Inside the nose of an optical module, this part guides a cable's MPO plug, latches it and holds the module's own ferrule in line with it. Take the plane where the ferrules meet and the port's axis as datum, in mm: the plug needs a bore of 9.6 x 5.05 with a keyway 2.6 wide on top, and has ridges 9.54 wide over a neck of 8.44, to be caught 8.3 in front of the plane, where its sleeve, 12.4 x 7.7 outside, must slide over the latch and lock it. The module's ferrule is 6.4 x 2.5, with a 7.0 x 3.0 collar starting 6 behind the plane; the housing has a mouth 13.1 x 8.0 and a groove 1.35 long and 9.9 high, starting 0.2 behind the plane. Yearly need: 100,000.

The latch must flex, so this is an injection moulding in PA6 V0, unfilled so that the thin fingers fill. One side core forms the plug's room and the ferrule's seat.

Two fingers reach forward from a flange of 12.4 x 9.6 x 1.3 mm, which the housing's groove holds with about 0.14 mm of play along the axis, since the draft thins the flange to 1.2 mm at its top and bottom. Their hooks stand 8.5 mm apart: just clear of the neck, with 0.52 mm of grip on each ridge. They are 0.6 mm thick, growing to nearly 0.9 mm at the root. Over 8.5 mm of length, passing the ridges strains them by no more than about 1%. The hooks' 45 degree faces let go once the sleeve is drawn back. Over their backs the fingers measure 10.8 mm, inside the 12.4 mm sleeve.

Guides above and below, with 0.9 mm chamfers, centre the plug, and the keyway admits it one way up. Behind the flange a short sleeve holds the ferrule, whose collar seats on its end.

The model, in CadQuery:

```python
"""MPO receptacle.

The port's axis is y, pointing away from the plug, and z is up; the ferrules meet at y = -23.
"""

import cadquery as cq

FRONT = -33.4
PLAY = 0.15
MOUTH = (13.1, 8.0)
MATING_Y, CATCH = -23.0, 8.3  # the ferrules meet 8.3 behind the catches
BORE, KEYWAY, GUIDE_END, GUIDE_WIDTH, GUIDE_LEAD = (9.6, 5.05), 2.6, MATING_Y - 4.9, 7.6, 0.9
FINGER, FINGER_ROOT, FINGER_HIGH, FINGER_ROOT_R, HOOK_GAP, HOOK_LENGTH = 0.6, 0.9, 2.8, 0.3, 8.5, 1.9  # 10.8 over the fingers, inside the plug's sleeve
FLANGE, FLANGE_Y = (12.4, 9.6), (MATING_Y + 0.2, MATING_Y + 1.5)  # 0.5 beyond the nose of a latched plug
MT = (6.4, 2.5)
MT_LENGTH = 8.0
MT_COLLAR_LENGTH = 2.0

inner, catch, root = BORE[0] / 2, MATING_Y - CATCH, sum(FLANGE_Y) / 2

# Guides above and below the plug, the upper one with the keyway; their ends funnel the plug in
toward_plug = cq.Workplane("XZ", origin=(0, root, 0))
keyway = toward_plug.center(0, MOUTH[1] / 2).rect(KEYWAY, MOUTH[1]).extrude(root - GUIDE_END)
bore = toward_plug.rect(*BORE).extrude(root - FRONT, taper=-0.6)
guides = (
    toward_plug.rect(GUIDE_WIDTH, MOUTH[1] - 0.2)
    .extrude(root - GUIDE_END)
    .cut(keyway)
    .cut(bore)
    .edges("<Y")
    .filter(lambda e: abs(e.Center().x) < GUIDE_WIDTH / 2 - 0.1 and abs(e.Center().z) < MOUTH[1] / 2 - 0.2)
    .chamfer(GUIDE_LEAD)
)

flange = (
    cq.Workplane("XY", origin=(0, root, 0))
    .rect(FLANGE[0], FLANGE_Y[1] - FLANGE_Y[0])
    .extrude(FLANGE[1] / 2, both=True, taper=0.6)
)

# Latch fingers: the plug's sleeve locks them, and their 45 degree hooks let go when it is drawn back
crest, tip, back = catch - (inner - HOOK_GAP / 2), catch - HOOK_LENGTH, inner + FINGER
fingers = (
    cq.Workplane("XY")
    .polyline([
        (inner, root), (inner, catch), (HOOK_GAP / 2, crest), (HOOK_GAP / 2, crest - 0.15), (back - 0.3, tip),
        (back - 0.1, tip), (back, crest), (back, GUIDE_END), (inner + FINGER_ROOT, root),
    ])
    .close()
    .extrude(FINGER_HIGH / 2, both=True)
    .mirror("YZ", union=True)
)

# Their roots are rounded into the flange, clear of the plug's nose
root_rounds = (
    cq.Workplane("XY", origin=(0, FLANGE_Y[0], 0))
    .rarray(2 * (inner - FINGER_ROOT_R), 1, 2, 1)
    .cylinder(FLANGE[1], FINGER_ROOT_R)
)

# Sleeve for the ferrule, whose collar seats on its end
sleeve = (
    cq.Workplane("ZX", origin=(0, root, 0))
    .rect(MT[1] + 2.2, MT[0] + 2.2)
    .extrude(MATING_Y + MT_LENGTH - MT_COLLAR_LENGTH - root)
    .edges("|Y")
    .fillet(0.8)
)
ferrule = (
    cq.Workplane("ZX", origin=(0, FLANGE_Y[0], 0))
    .rect(MT[1] + 2 * PLAY, MT[0] + 2 * PLAY)
    .extrude(MT_LENGTH, taper=0.6)
)

result = flange.union(guides).union(fingers).cut(root_rounds).union(sleeve).cut(ferrule)
```
